We need a removable cover for the service openings in a round steel column, 159 mm outside diameter. Each opening is a round hole of 80 mm. Taking the hole's centre as datum, the column has two M5 threads on the vertical line, 50 mm above and 50 mm below.

Air tubes leave through the middle of the cover in a rubber grommet that needs a 24 mm hole. Beside one opening, a rib and a lug are welded to the column; their faces leave 79° of its surface free, centred on the hole, and the weld fillets lie within that. The cover only keeps dust and fingers out, indoors. One shape should fit both openings of the machine: 80 a year.

The cover carries no load, so 2 mm DC01 sheet is enough. It is laser-cut flat with all its holes and rolled to the column's 79.5 mm radius, so it lies close without a gasket frame or a welded seat.

Width is set by the tighter opening. The 80 mm hole takes up 60° of the column and the neighbours leave 79°. At 72° the cover laps the hole by 8 mm on each side and still leaves about 5 mm for each weld fillet. Upward there is more room: 120 mm of height puts the screw holes 10 mm from the edge and laps the opening by 20 mm.

Two 5.5 mm holes take the M5 screws, and the 24 mm hole for the grommet sits in the centre. The shape is symmetrical, so it can't be fitted upside down.

The part in FreeCAD (millimetres):

```python
"""Hand hole cover. Rolled to the column, and drawn about its axis."""

import FreeCAD as App
import Part
from FreeCAD import Vector

CLEAR = {4: 4.5, 5: 5.5, 6: 6.6, 8: 9, 10: 11, 12: 13.5, 16: 17.5}
COLUMN_D = 159
HATCH_H = 120
HATCH_T = 2
HATCH_ANGLE = 72
HATCH_SCREW_GAP = 100
FEED_HOLE = 24
X = Vector(1, 0, 0)
Z = Vector(0, 0, 1)

HATCH_SCREWS = [(0, side * HATCH_SCREW_GAP / 2) for side in (-1, 1)]

inner = COLUMN_D / 2
outer = inner + HATCH_T
section = Part.Face(Part.makePolygon([
    Vector(inner, 0, -HATCH_H / 2),
    Vector(outer, 0, -HATCH_H / 2),
    Vector(outer, 0, HATCH_H / 2),
    Vector(inner, 0, HATCH_H / 2),
    Vector(inner, 0, -HATCH_H / 2),
]))
section.rotate(Vector(0, 0, 0), Z, -HATCH_ANGLE / 2)
cover = section.revolve(Vector(0, 0, 0), Z, HATCH_ANGLE)

holes = [Part.makeCylinder(FEED_HOLE / 2, COLUMN_D, Vector(0, 0, 0), X)]
for y, z in HATCH_SCREWS:
    holes.append(Part.makeCylinder(CLEAR[5] / 2, COLUMN_D, Vector(0, y, z), X))

result = cover.cut(holes)
Part.show(result)
```
